Sliding contact for a busway tap-off, 16 A. Depths are measured back from the copper strip's face.

The strip lies behind plastic claws 5.2 mm apart that stand 1.3 mm proud of it. The brush slides in a plastic pocket 23.3 × 4.3 mm at its tightest, the long side along the strip. From 2 to 4 mm deep the pocket narrows to a window 20.3 × 4.3 mm, which must keep the brush in. The pocket's back wall is 21.4 mm deep. A spring of 4 mm outside diameter presses with 4.3 N; its working end must sit at 14.5 mm.

We want 3 mm of wear. The unworn brush, free to stand out 3 mm, must climb the strip's end by itself when the tap-off is pushed in. Going the other way it crosses screw heads 1 mm high. A 1.5 mm² lead, 3 mm over its insulation, is soldered in 16.5 mm deep and 7 mm off the middle, and may leave on either side. Five per product: 100,000 a year.

One flat outline, 4 mm thick, suits pressing and sintering in bronze at 100,000 a year. The thickness passes the claws with 0.6 mm each side.

The nose is 20 mm wide. Its leading and trailing ramps are both 30 degrees and 4.2 mm deep. The leading one exceeds the 3 mm that a free brush stands out, and both climb the screw heads, each in its own direction. Between them about 5.5 × 4 = 22 mm² rubs at first, 0.73 A/mm² at 16 A.

3 mm of wear and 1 mm of head need ramps at least 4 mm deep; these have 4.2 − 3 = 1.2 mm left on a worn brush. A trailing ramp 1.2 mm deep would no longer cover the heads' full height after 0.2 mm of wear, and would be gone after 1.2 mm: a square edge would then meet the heads when the tap-off is pulled back. A leading ramp 3.8 mm deep would have only 0.8 mm left after 3 mm of wear. That shallower pair would let 45 mm² rub at first, 0.35 A/mm², but would miss the 3 mm of wear. The crossing and the warmth at 16 A are still to be tested, with new and worn brushes.

The heel widens to 23 mm at 7 mm depth, so it meets the window's shoulder after 3 mm of wear. The body ends at 19.5 mm, which leaves 1.9 mm to move back. A notch 4.6 mm wide and 5 mm deep seats the spring at 14.5 mm.

A 1.8 mm hole takes the lead's strands. Both faces have a cup 2.9 mm across and 1 mm deep: one grips the insulation, and the strands are soldered flush in the other. Either can do either job, so the lead may leave on both sides.

CAD program (CadQuery, mm):

```python
"""Brush. The rubbing face lies on z = 0. Both ramps climb the screw heads of a joint, and the leading one, at +x, also the strip's end."""

import math
import cadquery as cq

BRUSH_W = 20
BRUSH_T = 4
BRUSH_L = 19.5
BRUSH_HEEL = 23
BRUSH_R = 0.3
BRUSH_OUT = 3
SEAT_DEPTH = 5
SPRING_ROOM = 4.6
RAMP_ANGLE, ENTRY_RAMP, JOINT_RAMP = 30, BRUSH_OUT + 1.2, BRUSH_OUT + 1.2  # deeper than a free brush stands out, with all play, and than the wear plus a screw head 1 high
LEAD_HOLE = 1.8
LEAD_X = 7
LEAD_DEPTH = BRUSH_L - 3
CUP_D, CUP_DEPTH, CUP_DRAFT = 2.9, 1, 6  # a cup in each face: one grips the insulation, in the other the strands are spread and soldered flush
CARRIER_WALL = 2
NOSE = 2
SHOULDER = NOSE + CARRIER_WALL + BRUSH_OUT


def frontward(y):
    """Workplane at y that looks to the front."""
    return cq.Workplane("XZ", origin=(0, y, 0))


edge, slope = BRUSH_W / 2, math.tan(math.radians(RAMP_ANGLE))
heel, spring = BRUSH_HEEL / 2, SPRING_ROOM / 2

brush = (
    frontward(BRUSH_T / 2)
    .polyline([
        (edge, -SHOULDER), (edge, -ENTRY_RAMP), (edge - ENTRY_RAMP / slope, 0),
        (JOINT_RAMP / slope - edge, 0), (-edge, -JOINT_RAMP), (-edge, -SHOULDER),
        (-heel, -SHOULDER), (-heel, -BRUSH_L),
        (-spring, -BRUSH_L), (-spring, SEAT_DEPTH - BRUSH_L),
        (spring, SEAT_DEPTH - BRUSH_L), (spring, -BRUSH_L),
        (heel, -BRUSH_L), (heel, -SHOULDER),
    ])
    .close()
    .extrude(BRUSH_T)
    .edges("|Y")
    .fillet(BRUSH_R)
)

lead = frontward(BRUSH_T / 2).moveTo(LEAD_X, -LEAD_DEPTH).circle(LEAD_HOLE / 2).extrude(BRUSH_T)
cup = (
    frontward(BRUSH_T / 2)
    .moveTo(LEAD_X, -LEAD_DEPTH)
    .circle(CUP_D / 2)
    .extrude(CUP_DEPTH, taper=CUP_DRAFT)
)

result = brush.cut(lead).cut(cup).cut(cup.mirror("XZ"))
```
